Each platform leg breathes through a canister that hangs beside it. This part closes the canister's top and hangs it from a bracket. 240 a year.

Datum: the canister's axis at its upper rim, x toward the leg.

- **Canister:** 108 mm outside, inside thread M96 × 2, 20 mm deep, 90 mm bore below.
- **Bracket:** a flat face at z 10 that covers x 14 and beyond. It has a 12 mm air hole at x 31, and two M6 threads, 15 mm deep, at x 26, y ±15. The screws are M6 × 40 and come from below.
- **Plug:** a taper plug M24 × 1.5 must be reachable from above, at x -26.

It carries about 2.5 kg of canister and filter, shaken with the leg, and holds air at 0.01 bar. Indoors.

Loads are small and the part moves with the leg, so aluminium 6061-T6 serves. It is turned and threaded in one piece, and the off-centre holes follow on the mill.

- **Flange:** 108 mm across, flush with the canister, and 10 mm thick to reach the bracket. A 4 mm radius rounds its upper edge.
- **Spigot:** 18 mm long, with 14 mm of M96 × 2 thread and a relief under the flange, so the flange seats on the canister's rim.
- **Screws:** two 6.6 mm holes run through all 28 mm. The heads bear inside the canister, and 12 mm of each M6 reaches the bracket's thread.
- **Air:** a 12 mm hole in line with the bracket's, with more than 6 mm of land to the screw holes for sealant.
- **Plug:** an M24 thread right through, clear of the bracket.

The model, in CadQuery:

```python
"""Breather lid."""

import cadquery as cq

BREATHER_OFFSET = 129
BREATHER_D = 108
LID_T = 10
BREATHER_M = 96
LID_SPIGOT = 18
AIR_D = 12
AIR_OUT = 98
BLOCK_SCREWS = [(-103, 15), (-103, -15)]
LID_THREAD_END = -4
LID_PORT = (-26, 0)

piece = (
    cq.Workplane("XZ")
    .moveTo(0, -LID_SPIGOT)
    .lineTo(BREATHER_M / 2 - 1.5, -LID_SPIGOT)
    .lineTo(BREATHER_M / 2, -LID_SPIGOT + 1.5)
    .lineTo(BREATHER_M / 2, LID_THREAD_END)
    .lineTo((BREATHER_M - 3) / 2, LID_THREAD_END)
    .lineTo((BREATHER_M - 3) / 2, 0)
    .lineTo(BREATHER_D / 2 - 0.5, 0)
    .lineTo(BREATHER_D / 2, 0.5)
    .lineTo(BREATHER_D / 2, LID_T - 4)
    .tangentArcPoint((-4, 4), relative=True)
    .lineTo(0, LID_T)
    .close()
    .revolve(360, (0, 0), (0, 1))
)

result = (
    piece.faces(">Z").workplane(origin=(0, 0, LID_T))
    .pushPoints([(BREATHER_OFFSET - AIR_OUT, 0)]).hole(AIR_D)
    .pushPoints([LID_PORT]).hole(24)
    .pushPoints([(BREATHER_OFFSET + x, y) for x, y in BLOCK_SCREWS]).hole(6.6)
)
```
